The hollow iron plinth of a robot is open underneath, and your part closes it against dust. Datum is the plinth's vertical axis, x forward.

- The rim is flat and 22 mm wide. Its outer edge is a band drawn round eight circles of radius 32 at (±300, ±250) and (±255, ±305). It can be drilled anywhere.
- The stand's surface is 18 mm below the rim. The plinth's feet begin at y = ±347.
- At the rear, another cover fills the space behind x = −260, between y = ±205, at nearly the same level.
- Water and dirt come down a 100 mm cable passage on the axis. They also come down a pocket of 47 × 60 mm, centred 385 mm out at 50° from x. Both must drain.

There is no load but dirt and hose water. Quantity: 500 a year.

Nothing loads this cover, so it is a flat laser-cut sheet of 3 mm S235, powder coated against the water. With M6 screw heads it takes 9 of the 18 mm below the rim.

Its edge follows the rim 2 mm inside, so it never sticks out. At the rear a notch reaches forward to x = −258 and is 414 mm wide, which leaves 2 mm round the neighbouring cover.

Six 7 mm holes take M6 screws in the middle of the rim, at (321, ±150) and (±150, ±326). There is no gasket, because the plate has to let water out anyway.

Two 30 mm holes do that. One is at (60, 0), partly below the cable passage, and the other is straight below the pocket.

CAD program (build123d, mm):

```python
"""Plinth plate."""

import math
from collections import namedtuple
from build123d import *

Z = Vector(0, 0, 1)


def polar(r, angle, centre=(0, 0)):
    return centre[0] + r * math.cos(math.radians(angle)), centre[1] + r * math.sin(math.radians(angle))


def circle_of(d, count, start=0, centre=(0, 0)):
    return [polar(d / 2, start + 360 * k / count, centre) for k in range(count)]


def grid(us, vs):
    return [(u, v) for u in us for v in vs]


def both(*values):
    return [s * v for v in values for s in (-1, 1)]


CENTRE = [(0, 0)]
PITCH = {3: 0.5, 4: 0.7, 5: 0.8, 6: 1, 8: 1.25, 10: 1.5, 12: 1.75, 16: 2, 20: 1.5, 24: 3}  # coarse, but for M20, which is fine
CLEAR = {3: 3.4, 4: 4.5, 5: 5.5, 6: 6.6, 8: 9, 10: 11, 12: 13.5, 16: 17.5, 24: 26}
LEAD_IN = 1
DRILL_POINT, JIG_POINT = 140, 118
PEDESTAL = 900
TOP_HOLE = 420
TOP_PLATE = 32
FOOT, FOOT_THICK, ANCHOR_AT = 300, 20, 120
PLINTH = [(300, -250, 32), (300, 250, 32), (255, 305, 32), (-255, 305, 32), (-300, 250, 32), (-300, -250, 32), (-255, -305, 32), (255, -305, 32)]
BOX_OUTLINE = [(-290, -175, 32), (-290, 175, 32), (-690, 175, 32), (-690, -175, 32)]
HATCH = (325, 310)
PANEL_WINDOW = (290, 104)
COVER_LAP, SCREW_LAP, SHEET = 22, 11, 3
GASKET = 1.5
BAY_AT = -487.5
BAY_FLOOR = (455, 410)
FLOOR_SCREWS = grid((-190, -95, 0, 95, 190), both(196)) + grid(both(220), both(50, 145))
PLINTH_SCREWS = grid([321], both(150)) + grid(both(150), both(326))
STOP_ANGLE = 50
STOP_R = 385
MAST_X = 394
MAST = 60
BRACKET_FOOT, HOSE_EYE, HOSE_RISE, HOSE_GUIDE, BRACKET_THICK = (MAST_X + MAST / 2, 215), (520, 320), 60, (730, 330), 6
RING_BAR = 12
CAN_D = 219
CAN_WALL = 8
CAN_HEAD = 20
TRUSS_END = 610
END_PLATE = (120, 390, 8)
RAIL_Y = 110
RAIL_SCREWS = (505, 532, 559)
HEAD = (215, 340, 35)
HEAD_WALL = 24
SUCTION_SHEET, FOAM, SUCTION_HOLES = 4, 20, grid(range(-72, 73, 36), range(-126, 127, 36))
HOOK_THICK = 8
HOOK_OUTLINE = [(0, 0, 24), (175, -4, 8), (244, 4, -8), (264, -26, 5), (260, 32, 10), (165, 48, -30)]
HOOK_SHAFT_D = 20
CLAMP_SCREW = 46
CLAMP_TAB = (30, 112, 8)
POWER_AT, POWER_CUT, POWER_SCREWS = (0, 22), (112, 36), grid(both(65), both(16))
ROUND_SOCKETS = {"signal": ((-108, 22), 20), "tool": ((-40, -30), 16), "air": ((0, -30), 20)}
BUTTONS, EARTH_AT = grid((100, 128), (-22, 22)), (-112, -28)
GUARD_AT, GUARD, GUARD_WELL = (114, 0), (66, 84, 15), 20
SMB_AT = (-520, 88)
SMB_HOLES = grid(both(69), both(39)) + grid([0], both(39))
BRAKE_AT = (-540, -100)
BRAKE_HOLES = grid(both(49), both(24)) + grid([0], both(24))
BATTERY_AT, BATTERY_HOLES = (-430, -110), grid([0], both(38))


def lap_screws(window, us, vs):
    """Screws round an opening: at its corners, and at us and vs along its sides."""
    u, v = window[0] / 2 + SCREW_LAP, window[1] / 2 + SCREW_LAP
    return grid([-u, *us, u], both(v)) + grid(both(u), vs)


HATCH_SCREWS, PANEL_SCREWS = lap_screws(HATCH, both(58), both(55)), lap_screws(PANEL_WINDOW, both(52), [])
SUCTION_SCREWS = grid(both((HEAD[0] - HEAD_WALL) / 2), both(50, 150)) + grid([0], both((HEAD[1] - HEAD_WALL) / 2))


def outline(circles, inset=0):
    """The face inside a band drawn anticlockwise round the circles."""
    circles = [(Vector(x, y), r - inset) for x, y, r in circles]
    if len(circles) == 1:
        return Face(Wire.make_circle(circles[0][1], Plane(circles[0][0])))
    pairs = list(zip(circles, circles[1:] + circles[:1]))
    normals = [math.atan2((q - p).Y, (q - p).X) - math.acos((r - s) / (q - p).length) for (p, r), (q, s) in pairs]
    out, edges = lambda a: Vector(math.cos(a), math.sin(a)), []
    for ((p, r), (q, s)), a, b in zip(pairs, normals, normals[1:] + normals[:1]):
        turn = (b - a) % math.tau if s > 0 else -((a - b) % math.tau)
        edges += [Edge.make_line(p + out(a) * r, q + out(a) * s), Edge.make_three_point_arc(*(q + out(a + turn * f) * s for f in (0, 0.5, 1)))]
    return Face(Wire(edges))


def oblong(long, wide, r, at=(0, 0)):
    """The circles of a rectangle with round corners."""
    return [(at[0] + u * (long / 2 - r), at[1] + v * (wide / 2 - r), r) for u, v in ((1, -1), (1, 1), (-1, 1), (-1, -1))]


def turned(profile):
    """A closed profile of (diameter, z) revolved about z."""
    return Solid.revolve(Face(Wire.make_polygon([(d / 2, 0, z) for d, z in profile])), 360, Axis.Z)


def drilled_to(h):
    """The drill that a hole takes, and the depth of its full diameter."""
    if h.kind.startswith("tap"):
        return round(h.d - PITCH[h.d], 2), h.depth + (3 * PITCH[h.d] if h.kind == "tap" else 0)
    return (h.d - 0.3, h.depth + 2) if h.kind == "ream" else (h.d, h.depth)


def cut_holes(*patterns):
    """Cuts patterns of holes in the piece that is being built."""
    for h in patterns:
        wall = [(h.d + 2 * LEAD_IN, 0), (h.d, -LEAD_IN)] if h.kind == "seat" else [(h.d, 0)]
        wall.append((h.d, -h.depth))
        d, deep = drilled_to(h)
        if h.kind in ("tap", "ream"):
            wall += [(d, -h.depth), (d, -deep)]
        point = d / 2 / math.tan(math.radians((JIG_POINT if h.kind in ("blind", "dowel") else DRILL_POINT) / 2)) if h.kind in ("tap", "ream", "blind", "dowel") else 0
        tool = turned([(0, 0), *wall, (0, -deep - point)])
        add([Plane(mouth, z_dir=h.out).location * tool for mouth in h.mouths], mode=Mode.SUBTRACT)


CAN_BORE = CAN_D - 2 * CAN_WALL
HEAD_ROOM = oblong(HEAD[0] - 2 * HEAD_WALL, HEAD[1] - 2 * HEAD_WALL, 12)
Flat = namedtuple("Flat", "thick outlines windows holes")


def lid(window):
    return oblong(window[0] + 2 * COVER_LAP, window[1] + 2 * COVER_LAP, 12)


def shifted(spots, by):
    return [(x + by[0], y + by[1]) for x, y in spots]


STANDOFFS = shifted(SMB_HOLES, SMB_AT) + shifted(BRAKE_HOLES, BRAKE_AT) + shifted(BATTERY_HOLES, BATTERY_AT)
GUARD_SCREWS = shifted(grid(both(14), [0]), GUARD_AT)
EYE_SCREWS, RING_SLOT = circle_of(2 * CLAMP_SCREW, 2, HOSE_RISE - 90, HOSE_EYE), shifted(grid(both(36), [0]), HOSE_GUIDE)
FLATS = {
    "Pedestal foot": Flat(FOOT_THICK, [oblong(FOOT, FOOT, 15)], [], [(22, grid(both(ANCHOR_AT), both(ANCHOR_AT))), (30, CENTRE)]),
    "Pedestal top": Flat(TOP_PLATE, [oblong(PEDESTAL, PEDESTAL, 20)], [], [(TOP_HOLE, CENTRE)]),
    "Balancer head": Flat(CAN_HEAD, [[(0, 0, CAN_BORE / 2 - 0.1)]], [], []),
    "Floor plate": Flat(SHEET, [oblong(*BAY_FLOOR, 30)], [], [(7, FLOOR_SCREWS), (4.2, shifted(STANDOFFS, (-BAY_AT, 0)))]),
    "Floor gasket": Flat(GASKET, [oblong(*BAY_FLOOR, 30)], [oblong(BAY_FLOOR[0] - 36, BAY_FLOOR[1] - 40, 10)], [(7, FLOOR_SCREWS)]),
    "Plinth plate": Flat(SHEET, [[(x, y, r - 2) for x, y, r in PLINTH]], [BOX_OUTLINE], [(7, PLINTH_SCREWS), (30, [(60, 0), polar(STOP_R, STOP_ANGLE)])]),
    "Button guard": Flat(GUARD[2], [oblong(*GUARD[:2], 10, GUARD_AT)], [], [(GUARD_WELL, BUTTONS)]),
    "Hatch cover": Flat(SHEET, [lid(HATCH)], [], [(7, HATCH_SCREWS)]),
    "Hatch gasket": Flat(GASKET, [lid(HATCH)], [oblong(*HATCH, 20)], [(7, HATCH_SCREWS)]),
    "Connector plate": Flat(SHEET, [lid(PANEL_WINDOW)], [oblong(*POWER_CUT, 3, POWER_AT)],
                            [(7, PANEL_SCREWS), (CLEAR[4], shifted(POWER_SCREWS, POWER_AT) + GUARD_SCREWS), (12.4, BUTTONS), (CLEAR[6], [EARTH_AT]), *[(d + 0.4, [at]) for at, d in ROUND_SOCKETS.values()]]),
    "Connector gasket": Flat(GASKET, [lid(PANEL_WINDOW)], [oblong(*PANEL_WINDOW, 14)], [(7, PANEL_SCREWS)]),
    "Hose bracket": Flat(BRACKET_THICK, [[(*BRACKET_FOOT, 18), *((*at, 18) for at in EYE_SCREWS)], [(*HOSE_EYE, 14), (*RING_SLOT[1], 22)]], [[(*at, RING_BAR / 2 + 0.1) for at in RING_SLOT]], [(CLEAR[6], EYE_SCREWS)]),
    "End plate": Flat(END_PLATE[2], [oblong(*END_PLATE[:2], 6, (TRUSS_END - 5 - END_PLATE[0] / 2, 0))], [], [(CLEAR[8], grid(RAIL_SCREWS, (-RAIL_Y, 0, RAIL_Y)))]),
    "Clamp tab": Flat(CLAMP_TAB[2], [oblong(*CLAMP_TAB[:2], 6)], [], []),
    "Head gasket": Flat(GASKET, [oblong(*HEAD[:2], 6)], [HEAD_ROOM], [(5, SUCTION_SCREWS)]),
    "Suction plate": Flat(SUCTION_SHEET, [oblong(*HEAD[:2], 6)], [], [(CLEAR[4], SUCTION_SCREWS)]),
    "Foam pad": Flat(FOAM, [oblong(*HEAD[:2], 6)], [], [(24, SUCTION_HOLES), (16, SUCTION_SCREWS)]),
    "Pallet hook": Flat(HOOK_THICK, [HOOK_OUTLINE], [], [(HOOK_SHAFT_D + 0.2, CENTRE)])}


def flat_face(name):
    flat = FLATS[name]
    with BuildSketch() as sketch:
        add([outline(o) for o in flat.outlines])
        for window in flat.windows:
            add(outline(window), mode=Mode.SUBTRACT)
        for d, spots in flat.holes:
            with Locations(*spots):
                Circle(d / 2, mode=Mode.SUBTRACT)
    return sketch.face()


def make_flat(name, *holes):
    with BuildPart() as part:
        extrude(flat_face(name), FLATS[name].thick, dir=Z)
        cut_holes(*holes)
    return part.part


result = make_flat('Plinth plate')
```
